Inside a dark imaging chamber 331 mm wide, a removable blot shelf rests on a support at each side wall, 1,200 supports a year. The shelf is 170 mm deep front to back, and pushed home it meets a stop 97 mm behind the supports' middle; its 1.5 mm thick feet stand 39 mm from each wall and should rest 165 mm above the bench, and a flange 231 mm wide hangs 4 mm below them to locate the shelf between the two supports. Between its front and rear feet, wings reach out to 20.5 mm from each wall, their underside 8.5 mm above the soles of the feet. Users set it down by feel, perhaps off centre and with up to 30 N on one side, so it should find its own place; lamps above and below leave the wall free from 158 to 185 mm above the bench, and nothing may reach more than 50 mm from the wall, or it would shade the gel area below.

A shelf set down by feel needs a lead-in. A single slope from the wall to a flat at 165 mm could fall at only 28°, to pass under the shelf's wings. Its gradient of 0.53 is well above the friction I expect between painted sheets, about 0.3, so a foot alone would slide down it. But the shelf's other side drags on its own flat. With the weight shared equally, the slope would push sideways with (0.53 - 0.3)/(1 + 0.53 x 0.3) = 0.20 of one side's load, and the other side would hold back with 0.30, so the shelf could stay where it is set down.

So the sheet runs level from the wall at 172 mm above the bench to 29 mm out, which leaves 1.5 mm under the shelf's wings, then falls at 45° to the flat. With the weight shared equally, the push is (1 - 0.3)/(1 + 0.3) = 0.54 against 0.30, and the slopes locate the feet. They catch a foot up to 8 mm off its place; from 8 to 10 mm off it stays up on the level, 7 mm high, until the user nudges the shelf over. From further off the opposite foot, then more than 39 + 10 = 49 mm from its wall, drops past the end of its flat. The shelf hangs there by its wing, and the user must lift it and set it down again. A hand that loads the flat's side with more than 0.54/0.30 = 1.8 times the slope's can still hold the shelf off its place, until it lets go.

The flat begins 36 mm from the wall and ends at 49 mm, inside the 50 mm limit, with the foot at 39 mm. That leaves the feet about 2 mm of play at each side, and when one foot lands 8 mm up its slope, the opposite one still stands on its flat, at 47 mm.

That holds only if the shelf's flange drops between the supports, which stand 233 mm apart. At 231 mm wide, with its corners chamfered by 2 mm, it lands on a flat when the shelf is set down more than 3 mm off centre, and the shelf stands 4 mm high in front. I therefore ask the shelf's designer to cut the flange to 210 mm. From 8 mm off centre, as far as the slopes catch a foot, it then passes with 233/2 - 8 - 210/2 = 3.5 mm to spare. The shelf finds its own place only with that narrower flange.

It is 1.5 mm DC01 steel, laser cut and bent, spot welded to the wall by its upright flange and powder coated black. That flange is 13 mm high and flat for 10 mm, which is room for 6 mm spots. A 30 N press bends the sheet at the wall with 30 x 39/(172.5 x 1.5²/6) = 18 MPa, far below yield. Its flat is 172.5 mm long; with the 170 mm shelf pushed home, the rear feet run about 11 mm past its end. Each end has a small flap.

The model, in OpenSCAD:

```openscad
// Ledge. It runs level under the shelf's wings, then its slope leads the shelf down onto the flat; y runs from the wall into the chamber.

$fn = 96;

T = 1.5;
LEDGE_LONG = 180;
LEDGE_WIDE = 49;
LEDGE_Z = 165;
LEVEL_Z = 172;  // 1.5 below the shelf's wings

end = LEDGE_LONG / 2 - T / 2;

// Unit normal to the left of the line from p to q.
function normal(p, q) = [p.y - q.y, q.x - p.x] / norm(q - p);

// One face of a bend at p, between the normals a and b; s is 1 for the left face, -1 for the right.
function bend(p, a, b, s, t) =
    let (
        turn = atan2(a.x * b.y - a.y * b.x, a * b),
        k = sign(turn),
        centre = p + (a + b) * k * 1.5 * t / (1 + a * b),
        r = 1.5 * t - k * s * t / 2,
        from = atan2(a.y, a.x),
        steps = ceil($fn * abs(turn) / 360)
    )
    [for (i = [0:steps])
        let (angle = from + turn * i / steps)
        centre - k * r * [cos(angle), sin(angle)]];

function face(points, s, t) =
    let (
        last = len(points) - 1,
        normals = [for (i = [0:last - 1]) normal(points[i], points[i + 1])]
    )
    concat(
        [points[0] + normals[0] * s * t / 2],
        [for (i = [1:last - 1]) each bend(points[i], normals[i - 1], normals[i], s, t)],
        [points[last] + normals[last - 1] * s * t / 2]
    );

// Profile of a sheet along a centre line, bent at an inner radius of one thickness.
module bent(points, t = T) {
    right = face(points, -1, t);
    polygon(concat(
        face(points, 1, t),
        [for (i = [len(right) - 1:-1:0]) right[i]]
    ));
}

// A (y, z) profile, extruded along x and centred on the ledge.
module along_x(length) {
    rotate([90, 0, 90])
        linear_extrude(length, center = true)
            children();
}

union() {
    difference() {
        translate([0, 0, 159])
            linear_extrude(168 - 159)
                bent([[-end, LEDGE_WIDE], [-end, T / 2], [end, T / 2], [end, LEDGE_WIDE]]);
        along_x(2 * LEDGE_LONG)
            polygon([
                [28, LEVEL_Z - T - 0.5],
                [35, LEDGE_Z - T - 0.5],
                [50, LEDGE_Z - T - 0.5],
                [50, 180],
                [28, 180]
            ]);
    }
    along_x(2 * (end - 3))
        bent([[T / 2, 165], [T / 2, LEVEL_Z - T / 2], [29, LEVEL_Z - T / 2], [36, LEDGE_Z - T / 2], [LEDGE_WIDE, LEDGE_Z - T / 2]]);
}
```
